A motor raises and lowers a suction cup's carrier by a steel M6 x 1 lead screw. The carrier is die-cast aluminium and needs a thread that lasts. Heights are from the top of the carrier's plate.

- Seat: a reamed 9 mm hole, 9 mm long from the top, in a boss 14 mm across.
- With the carrier at rest, the motor's face is 8.5 mm above the plate, and the screw's end 16.5 mm below it.
- The carrier travels 8 mm up and 10 mm down from there. The module's floor is 23.3 mm below the plate at rest.
- Peak force 250 N either way. The pull of the gripping cup, which draws the thread upward in the carrier, must never let go.
- Greased, -10 to 50 °C, 1,500 a year.

Brass runs well on a steel screw and C360 cuts cleanly, so the nut is turned, drilled, tapped and parted off in one chucking.

The motor comes within 0.5 mm of the plate at the top of the stroke, so the nut ends flush there. Its 12 mm flange, 1.5 mm thick, goes underneath, where the upward pull presses it against the boss. An 8.98 mm body, bonded into the 9 mm hole with retaining compound, holds it against turning and against the opposite push. A 9.06 mm body pressed in would be too tight: 0.06 mm of interference puts about 260 MPa of hoop tension into the 14 mm boss, and die-cast aluminium yields at about 160 MPa. A lighter press fit won't do either: with s6 in H7 the loosest pair has 0.008 mm, which the flattening of the turned and reamed surfaces can use up. So the body is turned to 8.97 to 8.99 mm and the hole reamed to H7, which leaves the compound 0.01 to 0.045 mm of play to fill. The boss then sees no hoop tension from the fit, and 5 MPa of shear, a fifth of what such a compound reaches on steel, holds 5 x 243 mm² = 1,200 N, against the 250 N.

Flange and hole together make it 10.5 mm long. At the bottom of the stroke the screw reaches only 6.5 mm into it. About six turns then carry 250 / (6 x 8.6 mm²) = 4.8 MPa, which is light for greased brass. Its lower end also stays 2.8 mm above the floor there. A 0.4 mm chamfer leads it into the hole.

The model, in FreeCAD:

```python
"""Lift nut, on its own axis. The top of the carrier's plate is at z = HUB_TOP; z = 0 is the glass, with the carrier at rest."""

import FreeCAD as App
import Part
from FreeCAD import Vector

LEAD_D = 6
NUT_D = 9
NUT_L = 10.5
NUT_FLANGE = 12
NUT_FLANGE_T = 1.5
HUB_TOP = 50.5


def turned(profile):
    """A profile of corners (r, z), revolved about z."""
    points = [Vector(r, 0, z) for r, z in profile]
    face = Part.Face(Part.makePolygon(points + points[:1]))
    return face.revolve(Vector(0, 0, 0), Vector(0, 0, 1), 360)


def nut_profile():
    r, low = NUT_D / 2 - 0.01, HUB_TOP - NUT_L  # play for the retaining compound
    return [(NUT_FLANGE / 2, low), (NUT_FLANGE / 2, low + NUT_FLANGE_T), (r, low + NUT_FLANGE_T), (r, HUB_TOP - 0.4), (r - 0.4, HUB_TOP)]


low = HUB_TOP - NUT_L
# its flange takes the pull of the cup
nut = turned([(LEAD_D / 2, low), *nut_profile(), (LEAD_D / 2, HUB_TOP)])  # M6

result = nut
Part.show(result)
```
